Four small bought units on an indoor quadcopter have no screw holes and must be held to flat faces: a radio of 51 x 26 mm and 20 g, a power module of 25 x 19 mm, a round buzzer 24 mm across, and a receiver of 26 x 17 mm. The radio's aerial puts its centre of mass about 24 mm from the middle of its case, along its length. Two screw heads 1.4 mm high stand under that case, 17.5 mm from its middle on the aerial's side and 19.5 mm on the other. One size of pad should serve all four, centred under each unit and within its outline to about 0.2 mm. A hard landing pulls with three times the unit's weight, at most 0.6 N, and the rotors shake the frame all the time. With four in each craft, 80 are needed a year.

One self-adhesive foam pad both holds the unit and takes up small unevenness under it. It is laser-cut from sheet, so 80 a year need no cutting die.

The smallest units set the size. At 22 x 13 mm the pad stays inside the power module and the receiver. Its corners are rounded to 2 mm and reach 12.1 mm from the centre, practically level with the buzzer's edge at 12 mm. Rounded corners also peel less easily.

The area is about 283 mm², so the radio's 0.6 N by itself makes only 0.002 MPa on the adhesive. But it acts 24 mm from the pad's middle. With the pad laid along the case, that moment of 14 N mm adds 0.014 MPa at the pad's end (section modulus 13 x 22² / 6, about 1,050 mm³). Acrylic foam tape is commonly allowed about 0.08 MPa for short loads, so with that tape the 0.016 MPa in all is safe.

The foam is 2 mm thick, which holds the radio 0.6 mm clear of the screw heads. If the foam creeps under the aerial's standing weight, the case comes to rest on the nearer head.

The part in CadQuery (millimetres):

```python
"""Mounting pad."""

import cadquery as cq

FOAM_CORNER = 2
TAPE = (22, 13, 2)


def pad(length, width, thick):
    return (
        cq.Workplane("XY")
        .rect(length, width)
        .extrude(thick)
        .edges("|Z")
        .fillet(FOAM_CORNER)
    )


result = pad(*TAPE)
```
